- Closes the opening under a robot's base, and comes off for work on the drive inside.
- Datum: the centre of the foot, x forward.
- It lies in a recess 4.5 mm deep, on a gasket that is 0.8 thick when squeezed. Nothing may stand below the foot, which must bear on the bench alone.
- Recess: radius 88, with a tail 130 wide that runs out at the back face, x = -102.
- M4 threads in the base: seven on a 163 circle at 0°, ±40°, ±80° and ±120°, two at (-88, ±58), two at (-96, ±22).
- The plate must press the gasket evenly between the screws.
- Load: a metre of water, 0.01 MPa (IP67).
- Salty washing water stands under it.
- 3000 a year.

Depth decides most of this: 4.5 less 0.8 leaves 3.7 mm for plate and screw heads together. So the heads are countersunk, and the plate is 3 mm thick, 0.7 clear of the bench.

In so little thickness, stiffness has to come from the material. Steel is three times as stiff as aluminium, and the screws are up to 56 mm apart with a solid gasket between them. A metre of water bends the middle by only about 0.05 mm, taken as a disc of 81 mm radius on its rim.

The outline follows the recess with 1 mm of play, and 0.4 at the two corners where the tail meets the circle: radius 87 and a tail 128 wide. Each hole is 4.5 mm with a sink 9 across, which leaves 0.8 mm of straight hole beyond the cone.

DC01 sheet is laser cut, the sinks are drilled in a jig, and the plate is tumbled and painted against rust.

The part in CadQuery (millimetres):

```python
"""Bottom plate. z = 0 is its underside, with the sinks; it lies 0.7 above the underside of the foot."""

import math
import cadquery as cq

CLEAR = {4: 4.5}
BOX_BACK = -102
BOTTOM_R = 87
PLATE_T = 3

BOTTOM_BOSSES = [(BOX_BACK + 6, y) for y in (22, -22)]
BOTTOM_SCREWS = [
    *[(163 / 2 * math.cos(math.radians(a)), 163 / 2 * math.sin(math.radians(a))) for a in range(-120, 121, 40)],
    (-88, 58),
    (-88, -58),
    *BOTTOM_BOSSES,
]

# The straight flanks run from the corners at x = -60 tangent to the round
angle = math.atan2(64, -60) - math.acos(BOTTOM_R / math.hypot(60, 64))
u, v = BOTTOM_R * math.cos(angle), BOTTOM_R * math.sin(angle)

plate = (
    cq.Workplane("XY")
    .moveTo(u, -v)
    .threePointArc((BOTTOM_R, 0), (u, v))
    .lineTo(-60, 64)
    .lineTo(BOX_BACK, 64)
    .lineTo(BOX_BACK, -64)
    .lineTo(-60, -64)
    .close()
    .extrude(PLATE_T)
    .edges("|Z")
    .filter(lambda e: e.Center().x < -55)
    .fillet(4)
)

result = (
    plate.faces("<Z")
    .workplane(origin=(0, 0, 0))
    .pushPoints(BOTTOM_SCREWS)
    .cskHole(CLEAR[4], 2.24 * 4, 90)
)
```
